Upper housing of a one-way air valve for solvent bottles. An exchangeable air filter plugs into its top, and a rubber disc shuts against its inside. Heights are from the face that lands on the lower housing.

- Lower housing, PEEK: a spigot 10.2 mm across and 3.4 mm high, 8.4 mm inside, to be joined permanently and airtight
- Rubber disc, 8 × 0.5 mm, lying in that spigot on a post 1.6 mm across that ends 2.35 mm up. The disc must be bowed by 0.25 mm when shut and must seal all round under a light force
- Vapour pushes the disc up with as much as 10 kPa; it must not be blown into the air hole
- Top: female Luer lock to ISO 80369-7. The male tip wedges about 6.2 mm in
- Air passage at least 2 mm
- Solvent vapour; autoclave at 121 °C
- 20,000 a year

The lower housing is PEEK, so this part is too, and an ultrasonic shear joint can close the valve. Injection moulding gives the seat, the weld step and the Luer socket without machining.

The ring seat stands 2.6 mm above the landing face. Over a post ending at 2.35 mm, that bows a 0.5 mm disc by 0.25 mm. The ring is 7 mm outside with a land only 0.25 mm wide, so a light force still seals. Inside the land the seat is dished 0.6 mm deep down to the 3.4 mm air hole, which backs the disc under vapour pressure.

The mouth guides the spigot for 2 mm with 0.05 mm of play. Then the bore is 0.25 mm a side smaller than the spigot and melts its end until the faces meet.

The Luer socket is 4.3 mm at its mouth with a 6% taper. It is 8 mm deep, so a tip wedged 6.2 mm in doesn't bottom. Two slides free the lugs, which are 7.8 mm across.

The part in build123d (millimetres):

```python
"""Valve inlet. z = 0 is the face that lands on the outlet and ends the weld."""

from math import atan, copysign, degrees, radians, tan
from build123d import *

CUT = Mode.SUBTRACT
DRAFT = 1
FINE_DRAFT = 0.6
EDGE = 0.3
SHEAR = 0.25
SHEAR_H = 1.4
WELD_PLAY = 0.05
MELT_TRAP = 0.85
LUER_MOUTH = 4.3
LUER_DEPTH = 8
LUG_D = 7.8
LUG_W = 2.8
LUG_T = 0.8
LUER_ANGLE = degrees(atan(0.06 / 2))
VALVE_D = 12.5
SEAM_D = 11.6
SEAM_H = 1
INLET_H = 8.3
STEP_D, STEP_H, VALVE_HUB_D, VALVE_HUB_H = 9.2, 1.4, 6.4, 6.4
WELD_D = 10.2
WELD_H = 3.4
CROWN_T = 1.6
SEAT_Z, SEAT_RING, SEAT_LAND, SEAT_DISH, SEAT_BORE = 2.6, 7, 0.25, 0.6, 3.4
INLET_TOP = INLET_H + STEP_H + VALVE_HUB_H


def lean(length, angle=DRAFT):
    return abs(length) * tan(radians(angle))


def cone(d0, z0, d1, z1, mode=Mode.ADD):
    """A round feature on the axis, d0 across at z0 and d1 across at z1."""
    with BuildSketch(Plane.XZ) as section:
        Polygon((0, z0), (d0 / 2, z0), (d1 / 2, z1), (0, z1), align=None)
    revolve(section.sketch, Axis.Z, mode=mode)


def barrel(d, z0, z1, draft=0, mode=Mode.ADD):
    """A boss or bore that is d across at z0 and narrows toward z1 by its draft."""
    cone(d, z0, d - 2 * lean(z1 - z0, draft), z1, mode)


def circles(part, z):
    """The circular edges at height z, from the axis outward."""
    return part.edges().filter_by(GeomType.CIRCLE).filter_by_position(Axis.Z, z - 0.01, z + 0.01).sort_by(SortBy.RADIUS)


def luer_hub(d, z0, z1, depth):
    """Female Luer lock, ISO 80369-7: hub, two lugs and the 6% socket."""
    barrel(d, z0, z1, FINE_DRAFT)
    with BuildSketch(Plane.XY.offset(z1)) as lugs:
        Circle(LUG_D / 2)
        Rectangle(2 * LUG_D, LUG_W, mode=Mode.INTERSECT)
    extrude(lugs.sketch, -LUG_T)
    barrel(LUER_MOUTH, z1, z1 - depth, LUER_ANGLE, CUT)


def weld_socket(d, mouth, tip, welded):
    """For a spigot that is d across at the mouth: a guide, then the shear step. As welded, the step's melt fills the chamfer at the spigot's tip."""
    step, trap = (tip + copysign(height, mouth - tip) for height in (SHEAR_H, MELT_TRAP))
    at_step, at_trap = (d - 2 * lean(z - mouth, FINE_DRAFT) for z in (step, trap))
    barrel(d + 2 * WELD_PLAY, mouth, step, FINE_DRAFT, CUT)
    if welded:
        cone(at_step, step, at_trap, trap, CUT)
        cone(at_trap, trap, at_trap - 2 * MELT_TRAP, tip, CUT)
    else:
        barrel(at_step - 2 * SHEAR, step, tip, FINE_DRAFT, CUT)


ceiling = INLET_H - CROWN_T
with BuildPart() as inlet:
    cone(SEAM_D, 0, VALVE_D, SEAM_H)
    barrel(VALVE_D, SEAM_H, INLET_H, FINE_DRAFT)
    barrel(STEP_D, INLET_H, INLET_H + STEP_H, DRAFT)
    weld_socket(WELD_D, 0, WELD_H, welded=False)  # this step keeps its shape
    barrel(WELD_D - 2 * (lean(WELD_H, FINE_DRAFT) + SHEAR), WELD_H, ceiling, FINE_DRAFT, CUT)
    barrel(SEAT_RING, SEAT_Z, ceiling, -DRAFT)  # ring seat
    fillet(circles(inlet, ceiling), EDGE)
    cone(SEAT_RING - 2 * SEAT_LAND, SEAT_Z, SEAT_BORE, SEAT_Z + SEAT_DISH, CUT)  # backs the membrane against the bottle's pressure
    luer_hub(VALVE_HUB_D, INLET_H + STEP_H, INLET_TOP, LUER_DEPTH)
    barrel(SEAT_BORE, SEAT_Z, INLET_H + STEP_H, FINE_DRAFT, CUT)

result = inlet.part
```
